Where a coil turns round the end of a stator tooth, something must carry the wire clear of the steel and keep the turns from sliding off.

- Datum: the tooth's end face, z outward; motor axis at x = 0, tooth along +x.
- Tooth: 2.6 mm wide, x 10.8 to 15.8. Its neighbours stand 30 degrees away.
- Insulating film lies against both sides of the tooth and stands out to z 2.
- Coil: 80 turns of 0.33 mm wire, wound at about 3 N. It builds up 1.3 mm at the tooth's inner end and 2.6 mm at its outer end.
- Wire to steel: over 2 mm.
- A rotor turns inside 9.6 mm radius; a wall stands at 17 mm, and at the motor's front end it narrows to 16.65 mm beyond z 6.4.
- A ring-shaped circuit board, 1.2 mm thick, rests at z 6.2 and has notches 2.1 mm wide, from 15.65 mm radius outward, to locate it.
- About 115 °C, later potted in resin.
- 480,000 a year, 24 to a motor.

The piece is a small saddle with two fences. At 480,000 a year it is injection moulded, in glass-filled PA6, which stays stiff under 80 tight turns and at 115 °C.

The saddle's foot is exactly as wide as the tooth, 2.6 mm, so the film can lie flat against both. It is 3 mm high, which keeps the wire beyond the 2 mm asked. Its upper edges have R1, so the wire bends gently.

The fences follow the coil's build. On a 3 mm saddle the coil, with 0.1 mm of play, reaches 4.4 mm at the inner end and 5.7 mm at the outer, so the fences are 4.8 and 6.2 mm high. The inner one is 4.2 mm wide and ends at 10 mm radius, clear of the rotor. The outer one is 5.2 mm wide and ends at 16.8 mm.

The outer fence's top is also the board's seat. A tab stands 1.2 mm above it, level with the board's top, and enters its notch. The tab is 1.6 mm wide at the foot and 1.5 mm in the notch, which leaves 0.3 mm of play a side.

Everything rises from the flat foot, so the mould needs no slides. With no draft, up to 7.4 mm of glass-filled wall would drag in the mould, so each upright face leans in by 0.5 degrees from the foot up. That takes only 0.05 mm off a face at the top of the outer fence, and 0.02 mm off each side of the saddle where the film ends. The foot keeps its size, and the fences' widths and radii above are measured there. Since the fences lean away from the saddle, its ends run 0.3 mm into them and leave no gap.

The model, in CadQuery:

```python
"""End insulator. On one end of the tooth that lies along +x: a rounded bed for the wire between two fences, and a tab that locates the connection board."""

import math

import cadquery as cq

STATOR_BORE = 20
TOOTH_W = 2.6
SLOT_FROM, SLOT_TO = 10.8, 15.8  # along a tooth, from the axis
INSULATOR_D = 33.6
SPOKE_H, SPOKE_R = 3, 1
SPOKE_IN = 0.3  # the bed runs so far into each fence, since they lean away from it
INNER_FENCE_W, INNER_FENCE_H = 4.2, 4.8
OUTER_FENCE_W, OUTER_FENCE_H = 5.2, 6.2
TAB_W, TAB_R = 1.6, 16.4
RING_BOARD_T = 1.2
DRAFT = 0.5  # degrees, on every upright face; sizes are at the foot

bed_top_w = TOOTH_W - 2 * SPOKE_H * math.tan(math.radians(DRAFT))
insulator = (
    cq.Workplane("YZ")
    .workplane(offset=SLOT_FROM - SPOKE_IN)
    .polyline([(-TOOTH_W / 2, 0), (TOOTH_W / 2, 0), (bed_top_w / 2, SPOKE_H), (-bed_top_w / 2, SPOKE_H)])
    .close()
    .extrude(SLOT_TO - SLOT_FROM + 2 * SPOKE_IN)
    .edges("|X and >Z")
    .fillet(SPOKE_R)
)

bore_r = STATOR_BORE / 2
corner_x = math.sqrt(bore_r**2 - (INNER_FENCE_W / 2) ** 2)
inner_fence = (
    cq.Workplane("XY")
    .moveTo(SLOT_FROM, -INNER_FENCE_W / 2)
    .lineTo(SLOT_FROM, INNER_FENCE_W / 2)
    .lineTo(corner_x, INNER_FENCE_W / 2)
    .threePointArc((bore_r, 0), (corner_x, -INNER_FENCE_W / 2))
    .close()
    .extrude(INNER_FENCE_H, taper=DRAFT)
)
insulator = insulator.union(inner_fence)

for width, height, outer_r in ((OUTER_FENCE_W, OUTER_FENCE_H, INSULATOR_D / 2), (TAB_W, OUTER_FENCE_H + RING_BOARD_T, TAB_R)):
    corner_x = math.sqrt(outer_r**2 - (width / 2) ** 2)
    upright = (
        cq.Workplane("XY")
        .moveTo(SLOT_TO, -width / 2)
        .lineTo(corner_x, -width / 2)
        .threePointArc((outer_r, 0), (corner_x, width / 2))
        .lineTo(SLOT_TO, width / 2)
        .close()
        .extrude(height, taper=DRAFT)
    )
    insulator = insulator.union(upright)

result = insulator
```
